- Wear band that guides an aluminium piston in an 80 mm aluminium bore.
- Datum: the top of a 5 mm magnet ring on the piston, z = 0. Above it the piston is 72 mm in diameter for 76 mm.
- Stroke 300 mm at 166 mm/s. The piston also turns by up to 51° each way.
- Side force about 100 N, from the leg's own weight.
- With the piston parked, a grease nipple in the bore's wall stands at z = 12 mm. Grease must get from there, at any angle of the piston, into two opposite 4 mm holes in the piston at the same height.
- An M6 set screw at z = 41 mm, straight above one of these holes, stands out of the piston to 38 mm from the axis.
- Works warm and lightly greased.
- 120 a year.

Aluminium on aluminium would seize, so the piston wears a sleeve of acetal, pressed on with 0.1 mm of interference. It is 50 mm long. Without its groove and chamfers 42 mm of that bear. The side force then gives only 100 / (79.6 × 42) = 0.03 MPa, and the length keeps the piston straight. An outside diameter of 79.6 mm leaves 0.4 mm for the plastic to warm. Cold, the press fit stretches the ring to 79.7 mm and leaves 0.3 mm, but the first 16 K of warmth only undo that stretch. On 80 mm acetal outgrows aluminium by 0.007 mm per K, so the room is enough for 0.4 / 0.007 = 57 K.

The ring covers the piston's grease holes, so it has to pass the grease on. A groove 6 mm wide and 1.3 mm deep runs all round at z = 12 mm and meets the nipple however the piston has turned. Two 4 mm holes lead from it into the piston.

A 6.6 mm hole fits over the standing end of the set screw. It stops the ring from turning, which keeps the grease holes in line. It also keeps the ring from sliding along the piston once warmth has loosened the press fit: on 72 mm acetal outgrows aluminium by 0.0063 mm per K, so the 0.1 mm is gone after 16 K. The ring is turned from tube and cross-drilled.

The model, in build123d:

```python
"""Guide ring. The piston's wear band. The outer end of the piston's set screw stands in its hole, which keeps the grease holes in line with the piston's.
PISTON_SET_AT and GALLERY_AT run from the piston's lower end, 47 mm below the ring's z = 0."""

from build123d import *

BARREL_BORE = 80
PISTON_BODY = 42
PISTON_STEP_D = 72
MAGNET_H, GUIDE_H, GUIDE_PLAY, PISTON_SET_AT = 5, 50, 0.4, 88  # the play leaves the acetal room to warm
GALLERY_AT, GALLERY_W, GALLERY_D = 59, 6, 77  # with the piston parked, this groove leads from the nipple in the bore's wall to the piston's grease holes
CLEAR = {4: 4.5, 5: 5.5, 6: 6.6, 8: 9, 10: 11}
LEAD_IN = 0.5
GREASE_WAY = 4
UP = (Align.CENTER, Align.CENTER, Align.MIN)


def broken(corners):
    """The points of an outline; a third number chamfers that corner."""
    points = []
    for k, corner in enumerate(corners):
        here = Vector(corner[:2])
        if len(corner) == 2:
            points.append(corner)
            continue
        for other in (corners[k - 1], corners[(k + 1) % len(corners)]):
            cut = here + (Vector(other[:2]) - here).normalized() * corner[2]
            points.append((cut.X, cut.Y))
    return points


def half_section(corners):
    """A sketch in the XZ plane from (diameter, height) or (diameter, height, chamfer), to be revolved about Z."""
    with BuildSketch(Plane.XZ) as sketch:
        Polygon(*broken([(c[0] / 2, *c[1:]) for c in corners]), align=None)
    return sketch.sketch


def ring_section(bore, outside, height, edge=LEAD_IN):
    return [(bore, 0, edge), (outside, 0, edge), (outside, height, edge), (bore, height, edge)]


def turned(corners):
    with BuildPart() as part:
        revolve(half_section(corners), Axis.Z)
    return part.part


GUIDE_D, GUIDE_AT = BARREL_BORE - GUIDE_PLAY, PISTON_BODY + MAGNET_H
GUIDE_HOLE_AT, GUIDE_GALLERY_AT = PISTON_SET_AT - GUIDE_AT, GALLERY_AT - GUIDE_AT
GUIDE_RING = ring_section(PISTON_STEP_D - 0.1, GUIDE_D, GUIDE_H, 1)

with BuildPart() as ring:
    revolve(half_section(GUIDE_RING), Axis.Z)
    with Locations((0, 0, GUIDE_GALLERY_AT - GALLERY_W / 2)):
        add(turned([(GALLERY_D, 0), (BARREL_BORE, 0), (BARREL_BORE, GALLERY_W), (GALLERY_D, GALLERY_W)]), mode=Mode.SUBTRACT)
    with Locations((0, 0, GUIDE_GALLERY_AT)):
        Cylinder(GREASE_WAY / 2, BARREL_BORE, rotation=(0, 90, 0), mode=Mode.SUBTRACT)
    with Locations((0, 0, GUIDE_HOLE_AT)):
        Cylinder(CLEAR[6] / 2, BARREL_BORE, rotation=(0, 90, 0), align=UP, mode=Mode.SUBTRACT)

result = ring.part
```
